A toy robot's chest, of ABS painted silver, has a raised accent on each side, in a contrasting colour. This part is that accent.

- It sits on a flat seat 21 × 6.4 mm, which it should hide completely.
- In the middle of the seat is a hole 3.7 mm across. Its axis leans 32° from the seat's normal, along the seat's length.
- The left and right seats are mirror images. One part should serve both.
- It carries no load, but children pick at it, and it must survive a fall of the robot from 0.85 m without sharp edges.
- Used indoors. 200,000 a year, two per robot.

A small coloured trim calls for ABS, moulded in its own colour so that it needs no paint and a scratch bares no other colour.

The base is 21.8 × 7.2 mm, so it overhangs the seat by 0.4 mm on every side and hides its edge and the glue. From the side it is a wedge: 1.8 mm high at one end, 5.6 near the middle and 3.4 at the other end. It is symmetrical about its long axis, so the same part fits both sides of the chest. The ridge and the edges round its top have a radius of 0.5 mm: left square, they would miss the need for no sharp edges. To let that round run on past the corners of the base, these have a radius of 0.8 mm, and still cover a square corner of the seat by 0.2 mm.

The inside is hollow with 1.2 mm walls, which avoids a sink mark on the thick middle. The peg is a blade 1.7 mm wide and 0.7 mm thick at its root, just under 0.6 times the wall: a round peg would be 1.8 mm thick where it meets the top, 1.5 times the wall, and would draw a mark there. The sides lean 2° to leave the mould. The blade lies along the seat and stands 1 mm past the rim. It is thin and short enough to enter the slanted hole, so it only finds the place; the rim is lined up with the seat and takes the glue. The seat must be masked when the chest is painted, or the glue holds only as well as the paint.

The part in CadQuery (millimetres):

```python
"""Chest tab."""

import math
import cadquery as cq

TAB, TAB_WIDTH = [(-11, 0), (-11, 1.8), (2.5, 5.6), (11, 3.4), (11, 0)], 7.2


def pad(z0, z1, w=0.0, draft=2):
    """A drafted block with round corners, moved in by w, that narrows toward z1."""
    length = TAB[-1][0] - TAB[0][0] - 0.2
    levels = []
    for z in (z0, z1):
        inset = w + z * math.tan(math.radians(draft))
        level = (
            cq.Sketch()
            .rect(length - 2 * inset, TAB_WIDTH - 2 * inset)
            .vertices()
            .fillet(max(0.8 - inset, 0.3))
        )
        levels.append(level.moved(cq.Location((0, 0, z))))
    return cq.Workplane("XY").placeSketch(*levels).loft(ruled=True)


def tab_form(w):
    side = cq.Workplane("XZ").polyline([(x, z or -3) for x, z in TAB]).close()
    if w:
        side = side.offset2D(-w)
    return side.extrude(5, both=True).intersect(pad(-1 if w else 0, 9 - w, w))


tab = tab_form(0)
tab = tab.edges().filter(lambda e: e.BoundingBox().zmin > 1).fillet(0.5)  # the ridge and all round the top
tab = tab.cut(tab_form(1.2))

# the peg: a blade, too thin at its root to draw a sink mark
peg = cq.Workplane("XY", origin=(0, 0, 4)).rect(1.7, 0.7).extrude(-5, taper=0.55)

result = tab.union(peg)
```
